This part holds the front bumper of a driverless truck off its steel skirt, at 260 mm to one side of the centre line. The bumper's 5 mm band runs 55 mm ahead of the skirt's face; the skirt is 10 mm thick, ends 40 mm above the floor and has an 11 mm hole at 55 mm for an M10x30 screw from behind, and a cover plate closes the gap from 70 mm up. A laden truck of 3.8 t that creeps into something at 0.3 m/s and stops within 25 mm puts about 3.4 kN on each of two such points. Yearly need: 400.

The push is straight along the part, so a short solid block is enough: 3.4 kN on a 30 mm square with an M10 hole is about 4 MPa. Bent brackets would save a little steel and add a fold and a second weld.

I saw it from 30 mm square S235 bar. Centred on the screw, it fills the height from the skirt's lower edge at 40 mm to the cover plate at 70 mm, so it bears fully on the skirt and supports the plate too. Its 55 mm length is the gap.

The front end is welded to the band. The rear end has an M10 thread 24 mm deep, of which the screw uses 20 mm. The screw therefore comes out from behind the skirt, and its head stays out of the bumper's face.

The model, in CadQuery:

```python
"""Bumper stay. Its origin is on the screw's axis at the skirt's face, and z runs forward to the band."""

import cadquery as cq

PITCH = 1.5  # M10
SKIRT_Y = 70
EDGE_D = 35
BAND_T = 5
BUMPER_Y = -25  # front of the bumper's rubber edge, which stands EDGE_D ahead of the band; like SKIRT_Y, it is measured toward the truck's rear


def tap(size, pitch, depth):
    """A blind thread, with its drilled core below."""
    core = size - pitch
    bottom = depth + 3 * pitch
    return (
        cq.Workplane("XZ")
        .polyline([
            (0, 0),
            (size / 2, 0),
            (size / 2, depth),
            (core / 2, depth),
            (core / 2, bottom),
            (0, bottom + 0.3 * core),
        ])
        .close()
        .revolve(360, (0, 0, 0), (0, 1, 0))
    )


stay = (
    cq.Workplane("XY")
    .rect(30, 30)
    .extrude(SKIRT_Y - BUMPER_Y - EDGE_D - BAND_T)
    .cut(tap(10, PITCH, 24))
)

result = stay
```
